- Aims two laser distance sensors at the floor ahead of a robot, so that it sees stairs.
- Datum: the top of the roof plate, 864 above the floor, and the middle of its front edge.
- Each sensor is 26 wide, 16 deep and 20 high, 12 g, with two M3 threads 18 apart in its base. It looks out 10 above that base.
- Each looks through its own slit in the front shell: 18 x 6, centred at x ±37, 1 above the roof's top and 3 ahead of its edge.
- Beams: 35° down, and 7° outward to meet the tracks of the wheels; within 1°.
- Roof: two M4 threads at x ±12, 7 behind the edge.
- Another bracket stands 49 behind the edge.
- Closed, dry space. 300 a year.

Both beams share the 35° dip, so one sloping face can carry both sensors, and a single bend sets the angle. Laser-cut 2 mm S235, zinc-plated, does this cheaply. The slits are 865 mm above the floor; one degree of error in the bend moves the spot by about 46 mm.

The ramp lies 10 mm under the line through the slits, so the sensors look out through their middle. They stand 20 mm behind the slits. The outward 7° needs no bend: each pair of 3.4 mm holes is turned by that much. But the holes alone do not hold it within 1°: 0.4 mm of play over 18 mm lets a sensor turn 1.3° either way, and 0.5 mm over 24 mm lets the foot turn 1.2° on the roof, so a beam can miss the limit by more than 1°. So a jig sets both while the screws are tightened: first the sensors at 7° to the foot, then, before the front shell is on, the foot square to the robot. It takes its line from the foot's front edge, 44 mm long, from the sensors' backs, 26 mm wide, and from the roof's front edge, 100 mm either side of its middle. An error of 0.1 mm along the foot and 0.1 mm along a sensor's back makes 0.13° + 0.22° = 0.35°; 0.1 mm along the foot and 0.2 mm along the roof makes 0.13° + 0.06° = 0.19°. Together that is 0.54°, within the limit. Whoever changes a sensor needs the jig again.

The foot is only 44 wide and 15 long. With its screw heads it stays between the two beams, which pass low over the roof there. Behind it the ramp widens to 92 in two wings under the sensors, and it ends well short of the next bracket.

The model, in CadQuery:

```python
"""Sensor bracket. Its foot lies on the roof; the floor sensors stand on the wings of its ramp.
It is drawn in its place in the robot: z = 0 is the floor, y = 0 the robot's middle, and the front is toward -y.
The datum, the middle of the roof's front edge, lies at y = -338, z = 864."""

import math
import cadquery as cq

SIDES = (-1, 1)  # left, right
LENGTH = 700
FRONT_R = 850
WALL = 3
REBATE = 7
SLIT_X = 37
SLIT_Z = 865
PLATE_T = 4  # thickness of the roof plate
ROOF_Z = 860
TRAY_T = 2
LOOK_DOWN, LOOK_OUT, LOOK_BACK, LOOK_SIZE, LOOK_PITCH = 35, 7, 20, (26, 16, 20), 18
LOOK_WINGS, LOOK_FOOT, LOOK_SCREW_PITCH = 92, (44, 15), 24  # their bracket


def tan(degrees):
    return math.tan(math.radians(degrees))


def cos(degrees):
    return math.cos(math.radians(degrees))


def pair(dx, about=(0, 0)):
    return [(about[0] + side * dx / 2, about[1]) for side in SIDES]


def front_y(x, inset=0):
    return FRONT_R - LENGTH / 2 - math.sqrt((FRONT_R - inset) ** 2 - x * x)


ROOF_TOP = ROOF_Z + PLATE_T
SLIT_Y = front_y(SLIT_X, REBATE + WALL / 2)
LOOK_RAMP = cq.Plane(
    cq.Location((0, SLIT_Y, SLIT_Z), (LOOK_DOWN, 0, 0)) * cq.Location((0, 0, -LOOK_SIZE[2] / 2))
)  # the face of their bracket, under the slits
LOOK_KNEE = SLIT_Y + (ROOF_TOP - SLIT_Z + (LOOK_SIZE[2] / 2 + TRAY_T) / cos(LOOK_DOWN)) / tan(LOOK_DOWN)  # where it rises from the roof
LOOKS = [cq.Location((side * SLIT_X, 0, 0), (0, 0, side * LOOK_OUT)) for side in SIDES]  # on the ramp
LOOK_SCREWS = [
    (place * cq.Location((x, y, 0))).toTuple()[0]
    for place in LOOKS
    for x, y in pair(LOOK_PITCH, (0, LOOK_BACK + LOOK_SIZE[1] / 2))
]
LOOK_FOOT_SCREWS = pair(LOOK_SCREW_PITCH, (0, LOOK_KNEE - LOOK_FOOT[1] + 5.5))

width, length = LOOK_FOOT
ramp_end = LOOK_BACK + LOOK_SIZE[1]
end = LOOK_RAMP.toWorldCoords((0, ramp_end, -TRAY_T))
end_top = LOOK_RAMP.toWorldCoords((0, ramp_end, 0))
inner_knee = (LOOK_KNEE - TRAY_T * tan(LOOK_DOWN / 2), ROOF_TOP + TRAY_T)

# foot and ramp: a strip bent to an inside radius of its thickness
strip = (
    cq.Workplane("YZ")
    .polyline([
        (LOOK_KNEE - length, ROOF_TOP),
        (LOOK_KNEE, ROOF_TOP),
        (end.y, end.z),
        (end_top.y, end_top.z),
        inner_knee,
        (LOOK_KNEE - length, ROOF_TOP + TRAY_T),
    ])
    .close()
    .extrude(width / 2, both=True)
    .edges(cq.selectors.NearestToPointSelector((0, LOOK_KNEE, ROOF_TOP)))
    .fillet(2 * TRAY_T)
    .edges(cq.selectors.NearestToPointSelector((0, *inner_knee)))
    .fillet(TRAY_T)
)

# wings
wing_length = LOOK_SIZE[1] - 2
wings = (
    cq.Workplane(LOOK_RAMP)
    .center(0, ramp_end - wing_length / 2)
    .placeSketch(cq.Sketch().rect(LOOK_WINGS, wing_length).vertices().fillet(2))
    .extrude(-TRAY_T)
)

foot_holes = (
    cq.Workplane("XY", origin=(0, 0, ROOF_TOP + TRAY_T))
    .pushPoints(LOOK_FOOT_SCREWS)
    .circle(4.5 / 2)
    .extrude(-2 * TRAY_T)
)
# a jig lines up sensors and foot while their screws are tightened
sensor_holes = cq.Workplane(LOOK_RAMP).pushPoints(LOOK_SCREWS).circle(3.4 / 2).extrude(-2 * TRAY_T)

result = strip.union(wings).cut(foot_holes).cut(sensor_holes)
```
